The tool flange of a welding robot is turned by a pair of bevel gears. How deep they mesh depends on the sum of several castings and bearings, so it has to be corrected on each robot.

- Place: on the flange's 50 mm journal, between a bearing's inner ring, 55 mm across, and the end of the bevel gear, 54 mm across.
- The outer ring of that bearing stands still and must not be touched.
- The gap to fill varies from 0.30 to 0.58 mm.
- Gear: 44 teeth, module 1.5, pitch cone 40° to its axis, 20° pressure angle.
- Thrust: about 0.4 kN at peak torque, besides the clamping force from fitting the gear.
- One per robot, 2,000 a year.

The correction is a flat ring between bearing and gear: the thicker it is, the deeper the gear sits in mesh. I choose how fine the steps must be from the backlash. Moving the gear by 0.01 mm changes it by 2 x 0.01 x sin 40° x tan 20° = 0.005 mm, or 0.008° at the flange. Steps of 0.01 mm are therefore fine enough.

The rings are laser-cut from DC01 steel and ground to thickness, since rolled sheet comes neither in such steps nor flat enough. They are kept in stock from 0.30 to 0.58 mm, drawn at 0.46, and oiled against rust.

The bore is 50.3 mm, to slip over the journal. The outside is 54.6 mm: it backs the whole end of the gear and stays within the bearing's inner ring. About 300 mm² carry the load, so 0.4 kN is little over 1 MPa, and soft steel will do.

CAD program (CadQuery, mm):

```python
"""J6 shim."""

import cadquery as cq

SHIM = 0.46  # ground from 0.3 to 0.58 in steps of 0.01, and chosen at assembly to set the backlash

J6_BEARING = (50, 65, 7)

result = cq.Workplane("XY").circle(27.3).circle((J6_BEARING[0] + 0.3) / 2).extrude(SHIM)
```
